Mains wiring on top of a pump's motor needs a cover that also carries the switch and the cord's entry. Heights are from the cover's seat.

- Seat: a 66 mm square frame with M4 threads on a 54 mm square. The motor's wiring pad lies 8.5 mm below it.
- Switch: a bought rocker that snaps into a 27.2 × 22.2 mm opening in a 2.5 mm panel. Body and tabs reach 20 mm below the panel's face, and push-on terminals need room under them.
- A fuse holder stands 20 mm from the centre; its wires loop up to 20 mm.
- Cord: an M12 gland on one side, with a lock nut inside.
- Live parts must stay out of reach, and the cover must not feed a fire. 3,000 a year.

Live parts call for an insulating, flame-retardant material, and the volume pays for a mould: PA6 V0, injection moulded with an even 2.5 mm wall, which also suits the switch's barbs.

The hood is a cross in plan. Its arms give room for the fuse on one side and the gland on another, and leave the four corners of the 66 mm base free for the screws. The main hood is 28.5 mm high, which clears the wire loops.

At that height the switch's tabs would reach down to 8.5 mm, among the wires. A turret lifts the panel to 40 mm, so the tabs end at 20 mm. The gland's hole is 12.3 mm, in a low round boss 14.5 mm up; a slide in the mould forms both. Four ribs run across the outside. The walls have 0.6° of draft.

CAD program (CadQuery, mm):

```python
"""Terminal cover."""

import cadquery as cq

BOX_W = 66
BOX_SCREWS = 54
BOX_H, BOX_WALL, TURRET_H, GLAND_D, GLAND_H = 28.5, 2.5, 40, 12, 14.5
SWITCH_L = 27.2
SWITCH_W = 22.2


def rounded_rect(length, width, radius):
    return cq.Sketch().rect(length, width).vertices().fillet(radius)


def cover_body(inset):
    """A cross-shaped hood with a turret for the switch; inset by the wall, it is the room inside."""
    body = cq.Workplane("XY")
    for length, width, height in ((58, 40, BOX_H), (34, BOX_W - 1, BOX_H - 2), (34.2, 28.5, TURRET_H)):
        block = (
            cq.Workplane("XY")
            .placeSketch(rounded_rect(length - 2 * inset, width - 2 * inset, 2.5 - inset / 3))
            .extrude(height - inset, taper=0.6)
            .faces(">Z")
            .edges()
            .fillet(0.5 if inset or height == TURRET_H else 1.5)
        )
        body = body.union(block)
    return body


ribs = (
    cq.Workplane("XY")
    .rarray(1, 11, 1, 4)
    .rect(62, 2)
    .extrude(BOX_H + 2, taper=0.6)
    .faces(">Z")
    .edges("|Y")
    .fillet(4)
)

cover = (
    cq.Workplane("XY")
    .placeSketch(rounded_rect(BOX_W, BOX_W, 3))
    .extrude(BOX_WALL, taper=1)
    .union(cover_body(0))
    .union(ribs)
    .cut(cover_body(BOX_WALL))
)

switch = cq.Workplane("XY", origin=(0, 0, TURRET_H)).box(SWITCH_L, SWITCH_W, 4 * BOX_WALL)
cover = cover.cut(switch)

gland = cq.Solid.makeCone(
    11, 10.5, 2, pnt=cq.Vector(0, -BOX_W / 2 + 2, GLAND_H), dir=cq.Vector(0, -1, 0)
)
gland_hole = (
    cq.Workplane("XZ", origin=(0, -BOX_W / 2, GLAND_H))
    .circle(GLAND_D / 2 + 0.15)
    .extrude(-6)
)
cover = cover.union(cq.Workplane(obj=gland)).cut(gland_hole)

screws = (
    cq.Workplane("XY")
    .rarray(BOX_SCREWS, BOX_SCREWS, 2, 2)
    .circle(2.25)
    .extrude(2 * BOX_WALL, both=True)
)
result = cover.cut(screws)
```
